In a button-pressing robot this piece turns a pinion's rotation into the vertical stroke of an arm. Datum: the guide's front wall, the arm's centre plane (y) and the pinion's height (z), in mm.
- Guide: 4.6 deep. Side faces at y = 2.5, and at y = -1.1 from 1.2 depth to the back. End stops at z = 14.1 and -12.1. Near the lower stop a screw boss reaches to y = -4.2.
- Slot through the front wall, toward the arm: 4.2 wide, from z = -1.7 to 12.4.
- Pinion: 14 teeth, module 0.5, 25°, shift 0.3, axis at y = 5, depth 1.5 to 4.7.
- Stroke: 5 up and 3 down from zero position, plus 0.5 of overrun each way.
- Arm's socket in zero position: 3.8 wide, 4.2 high, floor at z = 2.6, from 1.35 to 6.4 before the datum. A 1.4 mm screw enters from below at 3.8.
- The button pushes the arm up with up to 20 N, 9.6 before the datum.
- Greased, indoors; 100,000 a year.

The load hangs far out in front, so the slider must resist tipping. It takes all the length that stops and travel leave: 26.2 - 8 - 1 = 17.2 mm. It has 0.1 mm of play front and back.

A flange 6.4 mm wide and 1 mm thick runs on the front wall. The rack behind it is 3.4 mm deep, with its back against the guide's side face. Each gap ends in one round of 0.2 mm, which spares the tooth roots.

The lug is 3.6 x 4 mm. At its root it sees 20 x 9.7 / 9.2 = 21 MPa nominal. The press pulls on its underside, so the root there is rounded by 0.8 mm and elsewhere by 0.3 mm. The screw's pilot of 1.12 mm lies further out, where the bending is less.

Acetal slides well on the guide and moulds precise teeth. Flange and rack lie in one half of the mould, the lug in the other, and one slide forms the pilot.

The part in FreeCAD (millimetres):

```python
"""Slider. The guide's front wall is at x = -14, with the arm toward -x; the pinion's axis is at z = -1."""

import math
import FreeCAD as App
import Part
from FreeCAD import Vector

SEAM_X = -14  # the guide's front wall
DRAFT = 0.5  # on deep walls along a mould's pull
SLOPE = math.tan(math.radians(DRAFT))
LEAD_IN = 0.3  # chamfers that guide a piece home
PLAY = 0.1  # a side, between moulded pieces
ARM_SCREW_X = -17.8
SLIDER_Z = (-9.6, 7.6)
SLIDE_PLAY = 0.1
FLANGE_Y = (-4, 2.4)
FLANGE_X = (SEAM_X + SLIDE_PLAY, SEAM_X + SLIDE_PLAY + 1)
RACK_BACK = -1  # y
LUG = (3.6, 4)
LUG_Z = 3.6
LUG_END = -20.4
LUG_R = 0.5  # of its long edges
LUG_ROOT = (0.3, 0.8)  # radii at its root: all round, and underneath, where a press pulls
RACK_ROOT_R = 0.2  # each gap of the rack ends in one round
DRIVE_PINION = (0.5, 14, 0.3, 25)
BACKLASH = 0.2  # modules, half of it off each tooth
DRIVE_R = DRIVE_PINION[0] * DRIVE_PINION[1] / 2
OUTPUT_AT = Vector(5, -1, 0)
RACK_Y = OUTPUT_AT.x - DRIVE_R - DRIVE_PINION[0] * DRIVE_PINION[2] + PLAY  # where the rack's teeth are as wide as their gaps, but for the backlash
COVER_X = (-9.4, -8)
SMALL_SCREW = (1.4, 5, 2.6)  # thread, length, countersunk head
PILOT = 0.8


def span(x, y0, y1, z0, z1, radius=0.0):
    """A rectangle between two corners, in the plane at x."""
    if not radius:
        corners = [Vector(x, y0, z0), Vector(x, y1, z0), Vector(x, y1, z1), Vector(x, y0, z1)]
        return Part.makePolygon(corners + corners[:1])
    centres = (
        (y1 - radius, z0 + radius, -90),
        (y1 - radius, z1 - radius, 0),
        (y0 + radius, z1 - radius, 90),
        (y0 + radius, z0 + radius, 180),
    )
    arcs = [
        [
            Vector(x, y + radius * math.cos(math.radians(start + turn)), z + radius * math.sin(math.radians(start + turn)))
            for turn in (0, 45, 90)
        ]
        for y, z, start in centres
    ]
    edges = []
    for arc, following in zip(arcs, arcs[1:] + arcs[:1]):
        edges.append(Part.Arc(*arc).toShape())
        edges.append(Part.makeLine(arc[2], following[0]))
    return Part.Wire(edges)


def drafted(x0, x1, y0, y1, z0, z1, radius=0.0):
    """A block from a rectangle at x0 that narrows toward x1."""
    inset = abs(x1 - x0) * SLOPE
    root = span(x0, y0, y1, z0, z1, radius)
    end = span(x1, y0 + inset, y1 - inset, z0 + inset, z1 - inset, max(radius - inset, 0))
    return Part.makeLoft([root, end], True, True)


def lug(more=0.0):
    """The slider's lug, and with more added at the top and sides the arm's socket for it."""
    y = LUG[0] / 2 + more
    return drafted(FLANGE_X[0], LUG_END, -y, y, LUG_Z - LUG[1] / 2, LUG_Z + LUG[1] / 2 + 2 * more, LUG_R)


def arm_screw_pilot():
    return Part.makeCylinder(PILOT * SMALL_SCREW[0] / 2, LUG[1], Vector(ARM_SCREW_X, 0, LUG_Z - LUG[1] / 2))


module = DRIVE_PINION[0]
pressure_angle = math.radians(DRIVE_PINION[3])
pitch, lean = math.pi * module, math.tan(pressure_angle)
back, tip = RACK_Y - 0.9 * module, RACK_Y + 0.9 * module
apex = RACK_Y - (pitch + BACKLASH * module) / 4 / lean  # where the flanks of a gap would meet
gaps = [OUTPUT_AT.y + k * pitch for k in range(-5, 6)]
height = COVER_X[0] - SLIDE_PLAY - FLANGE_X[1]

# One gap of the rack, at z = 0
x = FLANGE_X[1]
half_width = (tip - apex) * lean
flank = RACK_ROOT_R / lean  # from the apex to where the round starts
round_y, round_z = apex + flank * math.cos(pressure_angle), flank * math.sin(pressure_angle)
bottom = apex + RACK_ROOT_R / math.sin(pressure_angle) - RACK_ROOT_R
gap_outline = Part.Wire([
    Part.makeLine(Vector(x, tip, -half_width), Vector(x, tip, half_width)),
    Part.makeLine(Vector(x, tip, half_width), Vector(x, round_y, round_z)),
    Part.Arc(Vector(x, round_y, round_z), Vector(x, bottom, 0), Vector(x, round_y, -round_z)).toShape(),
    Part.makeLine(Vector(x, round_y, -round_z), Vector(x, tip, -half_width)),
])
gap = Part.Face(gap_outline).extrude(Vector(height, 0, 0))

flange = Part.Face(span(FLANGE_X[0], *FLANGE_Y, *SLIDER_Z, 0.5)).extrude(Vector(FLANGE_X[1] - FLANGE_X[0], 0, 0))
slider = flange.fuse(lug()).removeSplitter()
root_edges = [
    e for e in slider.Edges
    if abs(e.CenterOfMass.x - FLANGE_X[0]) < 0.001
    and abs(e.CenterOfMass.y) < LUG[0] / 2 + 0.01
    and abs(e.CenterOfMass.z - LUG_Z) < LUG[1] / 2 + 0.01
]
slider = slider.makeFillet(LUG_ROOT[0], root_edges)

# A wider round under the lug runs into its drafted face
r = LUG_ROOT[1]
x, z = FLANGE_X[0] - r, LUG_Z - LUG[1] / 2 - r + r * SLOPE
y = LUG[0] / 2 - LUG_R
diagonal = r * math.sqrt(0.5)
web_outline = Part.Wire([
    Part.Arc(Vector(x, -y, z + r), Vector(x + diagonal, -y, z + diagonal), Vector(x + r, -y, z)).toShape(),
    Part.makeLine(Vector(x + r, -y, z), Vector(x + r, -y, z + 2 * r)),
    Part.makeLine(Vector(x + r, -y, z + 2 * r), Vector(x, -y, z + 2 * r)),
    Part.makeLine(Vector(x, -y, z + 2 * r), Vector(x, -y, z + r)),
])
web = Part.Face(web_outline).extrude(Vector(0, 2 * y, 0))
slider = slider.fuse(web).removeSplitter()

rack = drafted(FLANGE_X[1], FLANGE_X[1] + height, RACK_BACK, back, *SLIDER_Z)
slider = slider.fuse(rack).removeSplitter()
teeth = Part.makeBox(height, tip - back + PLAY, gaps[-1] - gaps[0], Vector(FLANGE_X[1], back - PLAY, gaps[0]))
slider = slider.fuse(teeth).removeSplitter()
slider = slider.cut([gap.translated(Vector(0, 0, z)) for z in gaps])

end_edges = [e for e in slider.Edges if e.CenterOfMass.x < LUG_END + 0.01]
slider = slider.makeChamfer(LEAD_IN, end_edges)
slider = slider.cut(arm_screw_pilot())

result = slider
Part.show(result)
```
